An underwater vehicle carries a floodlight out at each side. This part holds one light in its gimbal. Positions are x from the vehicle's centre plane and z from the floor; the part stands at y = 0.

- Lower deck: z 236 to 246, rim at x = 274, with a 92 mm hole centred at x = 214 and an M4 screw at x = 265.
- Upper deck: underside z = 350, same hole and rim, M4 screw at x = 265, M5 screw at x = 157.
- Gimbal centre: x = 402, z = 291. It sweeps a 37 mm radius. Its 6 mm pivot screws lie along x and grip 14.2 mm of material, starting 36.8 mm from the centre.
- The lamp, with a 44 mm neck, must dip about 70 degrees. From 30 to 48 mm ahead of the pivots, where its 68 mm head begins, the neck is cut away underneath to 5 mm below its axis.
- A connector holder bolts on with M4 at x = 356, z = 283. Two 1.5 mm guy cords tie on near there.
- Load: 150 N fore and aft at x = 402, z = 334, just above the lamp.
- Sea water; 80 a year.

The knock bends the part across its thickness, so thickness counts most. I rout it from 15 mm acetal, which doesn't corrode and takes threads. Two bars run out to a closed eye. The upper one is 17 mm high and, taking the whole load alone, sees 150 x 122 / (17 x 15² / 6) = 29 MPa, under half of yield.

The foot hooks into the lower deck's hole and sits on its top face. A tail under the upper deck reaches the M5 screw at x = 157. That is 108 mm inboard of the M4 screws, so it holds the arm against swinging with 150 x 137 / 108 = 190 N. A vertical M5 rod, for which the foot is tapped and the upper bar drilled, ties the two bars together at their open end.

The eye has a 38 mm radius, with flats 36.8 mm from the centre for the pivots. Its bottom bar is bevelled 5 mm on both faces, so that the lamp's neck can dip further. Two 3 mm holes take the cords.

The part in CadQuery (millimetres):

```python
"""Lamp arm. x outboard, y up."""

import cadquery as cq

PITCH = {2: 0.4, 2.5: 0.45, 3: 0.5, 4: 0.7, 5: 0.8, 6: 1.0, 8: 1.25, 10: 1.5}
CLEAR = {2: 2.4, 2.5: 2.9, 3: 3.4, 4: 4.5, 5: 5.5, 6: 6.6}
WASHER, NYLON_M6 = {4: (4.3, 9, 0.8), 5: (5.3, 10, 1), 6: (6.4, 18, 1.6)}, (6.4, 12, 1.6)
PLATE = 10
LOWER = 236
UPPER = 350
LOWER_TOP = LOWER + PLATE
DECK_X = 270
DECK_HOLE = 92
MID_HOLE_X = 214
STRIP = 4
LAMP_X, LAMP_Z, ARM_T, ARM_R, ARM_EYE, ARM_BOSS = 402, 291, 15, 48, 38, 51
TILT_PINS = (20, 16)
TILT_STACK = 2.6
ARM_LUG = ARM_BOSS - (TILT_PINS[0] - NYLON_M6[2] - WASHER[6][2] - TILT_STACK)
ARM_ROOT = 244
ARM_STAY = 251
ARM_SCREW = 265
ARM_SLOT = (258, 322)
ARM_STEP = 255
ARM_SCOOP, SCOOP_R, SCOOP_DROP, GUY_Z, GUY_HOLE = 5, 31.5, 6.5, (270, 317), 3  # the eye's bottom is bevelled, so that the lamp dips further
ARM_TAIL, ARM_TAIL_H, ARM_TAIL_SCREW = (147, 190), 18, 157  # under the upper deck; keeps the arm from swinging
HOLDER_AT = (356, 283)
X, Y, Z = cq.Vector(1, 0, 0), cq.Vector(0, 1, 0), cq.Vector(0, 0, 1)


def outline(points):
    """A closed sketch through corners (u, v) or (u, v, radius)."""
    corners = [p[:2] for p in points]
    sketch = cq.Sketch().polygon([*corners, corners[0]])
    for u, v, *radius in points:
        if radius:
            sketch = sketch.reset().vertices(cq.selectors.NearestToPointSelector((u, v, 0))).fillet(radius[0])
    return sketch.reset()


def drill(mouth, way, d, depth):
    """The tool for a hole; way points out of its mouth."""
    return cq.Solid.makeCylinder(d / 2, depth, cq.Vector(*mouth), way * -1)


def tap(mouth, way, d, depth, blind=True):
    """Metric coarse; a blind one is drilled two pitches deeper."""
    thread = drill(mouth, way, d, depth)
    if not blind:
        return thread
    return thread.fuse(drill(mouth, way, d - PITCH[d], depth + 2 * PITCH[d]))


low, high, hook = LAMP_Z - ARM_R, LAMP_Z + ARM_R, MID_HOLE_X + DECK_HOLE / 2 - 0.7
tip, web, edge = LAMP_X + ARM_BOSS, LAMP_X - ARM_BOSS, DECK_X + STRIP

shape = outline([
    (ARM_ROOT, LOWER, 2), (hook, LOWER, 1), (hook, LOWER_TOP), (edge + 4, LOWER_TOP, 6),
    (edge + 10, low, 6), (tip, low, ARM_R - 6), (tip, high, ARM_R - 6),
    (edge + 6, high, 8), (edge - 2, UPPER, 3), (ARM_TAIL[0], UPPER, 2),
    (ARM_TAIL[0], UPPER - ARM_TAIL_H, 4), (ARM_TAIL[1], UPPER - ARM_TAIL_H, 20), (ARM_ROOT, ARM_SLOT[1], 20),
    (web, ARM_SLOT[1], 6), (web, ARM_SLOT[0], 12), (edge + 30, ARM_SLOT[0], 30),
    (edge + 11, ARM_SLOT[0] + 3, 3), (edge + 4, ARM_STEP, 4), (ARM_ROOT, ARM_STEP, 2),
])
shape = shape.push([(hook + 2.2, LOWER_TOP - 2.2)]).circle(3.2, mode="s").reset()  # lets the hook seat on the deck's corner

eye = (
    cq.Sketch()
    .push([(LAMP_X, LAMP_Z)])
    .circle(ARM_EYE)
    .rect(2 * ARM_LUG, 3 * ARM_EYE, mode="i")
    .reset()
    .vertices()
    .fillet(6)
    .reset()
)

arm = (
    cq.Workplane("XY")
    .placeSketch(shape)
    .extrude(ARM_T / 2, both=True)
    .cut(cq.Workplane("XY").placeSketch(eye).extrude(ARM_T / 2, both=True))
)
for s in (-1, 1):
    arm = arm.cut(cq.Solid.makeCone(
        SCOOP_R + ARM_SCOOP, SCOOP_R, ARM_SCOOP,
        cq.Vector(LAMP_X, LAMP_Z - SCOOP_DROP, s * ARM_T / 2), Z * -s,
    ))
    arm = arm.cut(drill((LAMP_X + s * ARM_BOSS, LAMP_Z, 0), X * s, 6.2, ARM_BOSS - ARM_LUG))
for z in GUY_Z:
    arm = arm.cut(drill((HOLDER_AT[0], z, ARM_T / 2), Z, GUY_HOLE, ARM_T))
arm = (
    arm.cut(drill((*HOLDER_AT, ARM_T / 2), Z, CLEAR[4], ARM_T))
    .cut(tap((ARM_SCREW, UPPER, 0), Y, 4, 12))
    .cut(tap((ARM_TAIL_SCREW, UPPER, 0), Y, 5, ARM_TAIL_H, blind=False))
    .cut(drill((ARM_SCREW, LOWER_TOP, 0), Y * -1, CLEAR[4], ARM_STEP - LOWER_TOP))
    .cut(drill((ARM_STAY, UPPER, 0), Y, CLEAR[5], UPPER - ARM_SLOT[1]))
    .cut(tap((ARM_STAY, LOWER, 0), Y * -1, 5, ARM_STEP - LOWER, blind=False))
)

result = arm
```
